Inside a robot arm, a link passes the motion of a crank at the shoulder to a lever at the elbow, pushing and pulling. Its two pivots are 135 mm apart, which must match the distance between the arm's own axes. Each pivot is a flanged ball bearing, 5 x 13 x 4 mm, with a flange 15 mm across and 1 mm thick, on a 5 mm pin. If the motor stalls in the worst position the link carries 239 N either way. A 4.5 mm cross-post comes close to it: the post's axis is then 7.5 mm from the line of the pivots and 9 mm along from one of them. The setting is a dry classroom, and 300 are wanted each year.

Compression decides the section. A 7 x 3 mm bar of 6061-T6 buckles sideways at π² x 69,000 x 15.75 / 135² = 590 N, about 2.5 times the stall load. The 3 mm thickness also equals the bearing's width behind its flange, so the bearing ends flush.

The eyes are 16 mm across, which leaves 1.5 mm round the bearing. At 239 N that is 239 / (2 x 1.5 x 3) = 27 MPa. Fillets of 6.25 mm lead from eye to bar and still pass the cross-post with 1.4 mm to spare.

The outline is laser-cut from sheet. Both seats are then reamed to 12.99 mm in one jig, which sets the 135 mm and grips the bearings lightly. A 0.3 mm lead-in on the flange side starts them straight. The finish is anodising, with both seats plugged in the bath: a 10 µm film would close them by about 0.01 mm and double the grip.

CAD program (CadQuery, mm):

```python
"""Drive rod."""

import cadquery as cq

UPPER_LENGTH = 135
LEAD = 0.3
SEAT_GRIP = 0.01  # the flanged bearings' seats are reamed to N7
ELBOW_BEARING = (5, 13, 4, 15, 1)  # F695ZZ, at both ends of this rod: 430 N static, against 239 N when the drive stalls
ELBOW_SEAT = ELBOW_BEARING[1] - SEAT_GRIP
LEVER_T = 3
ROD_W = 7
EYE_R = 6.25
DRIVE_EYE_R = 8


def seat(places, diameter):
    """A reamed hole with a lead-in."""
    return places.cskHole(diameter, diameter + 2 * LEAD, 90)


centres = UPPER_LENGTH
eye = DRIVE_EYE_R
bore = ELBOW_SEAT

bar = (
    cq.Workplane("XY")
    .box(centres, ROD_W, LEVER_T, centered=(False, True, False))
    .pushPoints([(0, 0), (centres, 0)])
    .circle(eye)
    .extrude(LEVER_T)
)
bar = (
    bar.edges("|Z")
    .filter(lambda e: abs(abs(e.Center().y) - ROD_W / 2) < 1e-3)
    .fillet(EYE_R)
)
bar = seat(
    bar.faces(">Z").workplane(origin=(0, 0, LEVER_T)).pushPoints([(0, 0), (centres, 0)]),
    bore,
)

result = bar
```
